Between a motor housing and the terminal box on top of it, hosed water must be kept out. The housing offers a hollow pad 55 mm square with 5.5 mm corners, a 2.5 mm rim and a screw boss in each corner. The box has a flat floor about 80 mm square with a 30 mm hole in its middle. Around its four M4 screws, on a 44 mm square about the same centre, stand metal stops 7 mm across and 1.2 mm high, which land on the pad. Nine insulated leads rise through the middle, within 11.5 mm of the centre, and must not rub on the hole's metal edge. The box may be refitted in quarter turns. One is used per motor, 20,000 a year.

The stops fix the closed gap at 1.2 mm, so a sheet of 1.5 mm is squeezed by 20%, whatever the screws' torque. NBR sheet cut on a steel-rule die suits a flat part with no fine detail.

The holes round the stops are 7.4 mm, to clear their 7 mm. On a 55 mm square only 1.8 mm of rubber would remain outside them, a web that tears easily in cutting and handling. At 58 mm square it is 3.3 mm, and the rubber overhangs the pad by 1.5 mm all round.

The middle is a 24 mm hole rather than a large window. It passes the leads, and its edge stands 3 mm inside the box's hole, so they touch rubber and not metal. The square outline and hole pattern look the same after each quarter turn.

CAD program (build123d, mm):

```python
"""Base gasket. Its hole is smaller than the box's, and keeps the leads off the metal."""

from build123d import *

PAD_R = 5.5
PAD_SCREWS = 44
BASE_GASKET_T = 1.5
STOP_D = 7
GASKET_HOLE = STOP_D + 0.4
BASE_GASKET_W = 58
BASE_GASKET_HOLE = 24


def square(pitch):
    return [(a * pitch / 2, b * pitch / 2) for a in (-1, 1) for b in (-1, 1)]


with BuildPart() as gasket:
    with BuildSketch():
        RectangleRounded(BASE_GASKET_W, BASE_GASKET_W, PAD_R)
        Circle(BASE_GASKET_HOLE / 2, mode=Mode.SUBTRACT)
        with Locations(square(PAD_SCREWS)):
            Circle(GASKET_HOLE / 2, mode=Mode.SUBTRACT)
    extrude(amount=BASE_GASKET_T)

result = gasket.part
```
